- Joins a drone motor's magnet ring to the propeller, and draws cooling air through the motor.
- Datum: top of the upper bearing's inner ring, z = 0, on which the cap's hub sits.
- Round the inner ring, which is 20.4 mm across: the bearing's outer ring and the motor base's sleeve, out to radius 18.7. They stand still, and their tops are at z 0 too.
- Magnet ring: steel, 101 mm bore, 104 outside, top end at z 3.3. Forty magnets, 6.2 wide and 2 thick, are glued inside, tops at z 0; they need even spacing.
- Shaft: 16.05 mm press seat, and a head 20 mm across bearing at z 10.5.
- Propeller adapter: sits at z 12.5, eight M4 screws on a 31 mm circle.
- Stator: 96 mm across, top at z -0.1; coil ends reach z 3 between radius 36 and 47.
- Load: 300 N upward and 10.5 N m at the adapter, 3,700 rpm in either direction, balanced.
- Spray and dust. 4,000 a year.

Running true matters most, so I turn the cap from 6061-T6 with spigot, hub face and bore in one chucking, then mill the fan and anodise.

The spigot is 101.08 mm for the ring's 101, and the bore 16 for the shaft's 16.05; both are pressed. Forty notches, 6.35 mm wide in the skirt's edge, take the magnets' ends. They space the magnets and key the ring to the cap.

The hub is 10 mm thick under the adapter, all of it thread for the M4 screws. Thrust meets the shaft's head in a recess 2 mm deep.

Seventeen radial vanes, 1.8 mm thick, stand under the crown. Between them are passages 4.2 mm high, each leading to a slot in the rim. Straight vanes pump air in either direction of turning. They start at z 4.3, clear of the coil ends.

The part in CadQuery (millimetres):

```python
"""Rotor cap. Heights here start 84 below the brief's datum: the hub's face is at z = 84."""

from math import cos, degrees, radians, sin
import cadquery as cq

SIDES = (-1, 1)
STACK_Z = 58
BEARING_W = 9
BEARING_Z = (51.5, 75)
HUB_Z = BEARING_Z[1] + BEARING_W
HUB_BORE = 16
SHAFT_HEAD_D = 20
SHAFT_HEAD_T = 2
ADAPTER_PCD = 31
ADAPTER_HOLES = 8
ROTOR_D = 104
RING_BORE = 101
RING_Z1 = 87.3
POLES = 40
MAGNET_L = 26
CAP_TAPER_Z, CAP_RIM_R, CAP_RIM_Z, CAP_EDGE_R = 88.4, 51.4, 93.9, 0.8
CAP_TOP, CAP_SEAT_R, CAP_CROWN_Z, CAP_HUB_R, CAP_HUB_Z, CAP_BOSS_D = 96.5, 21, 95.5, 20, 86.5, 20
SPIGOT_D, SKIRT_BORE, SKIRT_Z, NOTCH_W = 101.08, 97.6, 82.5, 6.35
VENTS, VENT_Z, VENT_H, VENT_HALF_ANGLE, VENT_END_DEPTH = 17, 90.5, 3.7, 7, 6.3
VENT_CUTTER_D, VENT_CUTTER_R = 15, 54  # the slots' inner ends follow a slot cutter
VANE_T, VANE_Z, VANE_ROOF, VANE_ROOT_R, VANE_FILLET = 1.8, 88.3, 92.5, 21.5, 3.3


def polar(r, angle):
    return r * cos(radians(angle)), r * sin(radians(angle))


SHAFT_HEAD_Z = CAP_TOP - SHAFT_HEAD_T


def cap_top():
    """The cap's outside (r, z), from the propeller's seat to the flux ring."""
    return [(CAP_SEAT_R, CAP_TOP), (CAP_SEAT_R + 1.5, CAP_CROWN_Z), (CAP_RIM_R, CAP_RIM_Z), (ROTOR_D / 2, CAP_TAPER_Z), (ROTOR_D / 2, RING_Z1)]


def cap_spigot():
    return [(SPIGOT_D / 2, RING_Z1), (SPIGOT_D / 2, SKIRT_Z + 0.6), (SPIGOT_D / 2 - 0.3, SKIRT_Z)]


def cap_hub():
    return [(CAP_HUB_R, VANE_Z), (CAP_HUB_R, CAP_HUB_Z), (CAP_BOSS_D / 2, CAP_HUB_Z), (CAP_BOSS_D / 2, HUB_Z)]


def cap_bore():
    bore, recess = HUB_BORE / 2, SHAFT_HEAD_D / 2 + 0.1
    return [(bore, HUB_Z), (bore, SHAFT_HEAD_Z - 0.6), (bore + 0.6, SHAFT_HEAD_Z), (recess, SHAFT_HEAD_Z), (recess, CAP_TOP)]


def fan_passage():
    """The hollow between two vanes of the cap's fan, about the x axis."""
    flank = lambda r, j: polar(r, j * (180 / VENTS - degrees(VANE_T / 2 / r)))
    outer = SKIRT_BORE / 2 - 0.1
    return (
        cq.Workplane("XY", origin=(0, 0, VANE_Z))
        .moveTo(*flank(outer, -1))
        .threePointArc((outer, 0), flank(outer, 1))
        .lineTo(*flank(VANE_ROOT_R, 1))
        .lineTo(*flank(VANE_ROOT_R, -1))
        .close()
        .extrude(VANE_ROOF - VANE_Z)
        .edges("|Z")
        .fillet(VANE_FILLET)
    )


def make_rotor_cap():
    vent = (
        cq.Workplane("XY", origin=(VENT_CUTTER_R, 0, VENT_Z))
        .circle(VENT_CUTTER_D / 2)
        .extrude((VENT_H - 0.1) / 2, both=True)
    )
    vent_end = (
        cq.Workplane("YZ", origin=(ROTOR_D / 2 - VENT_END_DEPTH, 0, VENT_Z))
        .circle(VENT_H / 2)
        .extrude(VENT_END_DEPTH + 1)
    )
    for j in SIDES:
        vent = vent.union(vent_end.rotate((0, 0, 0), (0, 0, 1), j * VENT_HALF_ANGLE))
    airway = fan_passage().union(vent).val()
    airways = cq.Workplane("XY").polarArray(0, 0, 360, VENTS).eachpoint(lambda loc: airway.moved(loc))

    # notches that space the magnets
    notches = (
        cq.Workplane("XY", origin=(0, 0, SKIRT_Z))
        .polarArray(RING_BORE / 2 - 1, 0, 360, POLES)
        .rect(6, NOTCH_W)
        .extrude(STACK_Z + MAGNET_L - SKIRT_Z)
    )

    adapter_holes = (
        cq.Workplane("XY", origin=(0, 0, SKIRT_Z))
        .polarArray(ADAPTER_PCD / 2, 0, 360, ADAPTER_HOLES)
        .circle(4 / 2)
        .extrude(CAP_TOP - SKIRT_Z + 1)
    )

    return (
        cq.Workplane("XZ")
        .polyline([*cap_top(), *cap_spigot(), (SKIRT_BORE / 2, SKIRT_Z), (SKIRT_BORE / 2, VANE_Z), *cap_hub(), *cap_bore()])
        .close()
        .revolve(360, (0, 0, 0), (0, 1, 0))
        .edges("%CIRCLE")
        .filter(lambda e: abs(e.radius() - CAP_RIM_R) < 1e-3)
        .fillet(CAP_EDGE_R)
        .cut(airways)
        .cut(notches)
        .cut(adapter_holes)
    )


result = make_rotor_cap()
```
